Two posts carry a laptop shelf above the base plate of an instrument tower. From the base plate's top face to the shelf's underside is 311 mm.

The base plate is 12 mm thick and takes an M8 × 30 screw from below, on the post's axis. The shelf is 8 mm thick and takes an M8 × 25 from above, also on the axis. On the front face, M6 screws hold a shelf bracket 104 mm below the top and, on one post, a strut 102 mm above the base. Site staff will want to shift these and add cable straps or small units later, without drilling.

Someone may lean on the shelf with 300 N, midway between the posts and 450 mm ahead of their axes. Damp air. Ten posts a year.

Fittings that move without drilling call for slots, so the post is stock 40 × 40 slotted profile in 6063-T6, sawn to 311 mm. Its 8 mm slots take M6 slot nuts at any height on all four faces, and one post suits either side.

Both ends are tapped M8 in the core, 24 mm deep. The lower screw enters by 18 mm and the upper by 17, so neither bottoms.

Leaning gives 300 × 450 = 135 N m, or 67 N m a post. At the foot, the screw resists this about the profile's edge, 20 mm away, with 3.4 kN. Over half the thread's cylinder, π × 8 × 18 / 2 = 226 mm², that is 15 MPa.

A light section with 1.6 mm walls therefore does, and saves mass high on the cart. Only sawing and tapping remain.

CAD program (CadQuery, mm):

```python
"""Shelf post."""

import cadquery as cq

TUBE = 40
RAIL_Z = 320
CHASSIS_TOP = RAIL_Z + TUBE / 2
PLATE_T = 8
PROFILE, PROFILE_R, SLOT, SLOT_LIP, SLOT_INSIDE, CORE_D, CORE_TAP = 40, 4, 8.2, 4.5, 21, 6.8, 24
PROFILE_WALL, PROFILE_WEB, LIP_W, CORE_BOSS_D = 1.6, 2, 2.5, 14
DECK_Z = CHASSIS_TOP + PLATE_T
CAGE_H = 340
CAGE_TOP = DECK_Z + CAGE_H
UPPER_Z = CAGE_TOP + PLATE_T
TOWER_GAP = 14
TOWER_T = 12
TOWER_Z = UPPER_Z + TOWER_GAP + TOWER_T
SHELF_Z = 1033


def profile_bar(length):
    face, wall, cell = PROFILE / 2, PROFILE_WALL, (PROFILE - SLOT_INSIDE) / 2
    inside = PROFILE - 2 * wall
    plane = cq.Workplane("XY")
    lips = plane.polarArray(face - SLOT_LIP / 2, 0, 360, 4)
    cells = plane.rarray(PROFILE - cell, PROFILE - cell, 2, 2)

    section = plane.rect(PROFILE, PROFILE).rect(inside, inside).extrude(length)
    section = section.union(cq.Workplane("XY").circle(CORE_BOSS_D / 2).extrude(length))
    for turn in (-45, 45):
        web = cq.Workplane("XY").rect(PROFILE, PROFILE_WEB).extrude(length)
        section = section.union(web.rotate((0, 0, 0), (0, 0, 1), turn))

    return (
        section
        .union(lips.rect(SLOT_LIP, SLOT + 2 * LIP_W).extrude(length, combine=False))
        .cut(lips.rect(SLOT_LIP + 1, SLOT).extrude(length, combine=False))
        .union(cells.rect(cell, cell).extrude(length, combine=False))
        .cut(
            cells.rect(cell - 2 * wall, cell - 2 * wall)
            .extrude(length, combine=False)
            .edges("|Z").fillet(1.5)
        )
        .cut(cq.Workplane("XY").circle(CORE_D / 2).extrude(length))
        .intersect(
            cq.Workplane("XY").rect(PROFILE, PROFILE).extrude(length)
            .edges("|Z").fillet(PROFILE_R)
        )
    )


length = SHELF_Z - TOWER_Z
tapped = (True, True)

bar = profile_bar(length)
for (z, depth), wanted in zip(((0, CORE_TAP), (length, -CORE_TAP)), tapped):
    if wanted:
        bar = bar.cut(cq.Workplane("XY", origin=(0, 0, z)).circle(8 / 2).extrude(depth))

result = bar
```
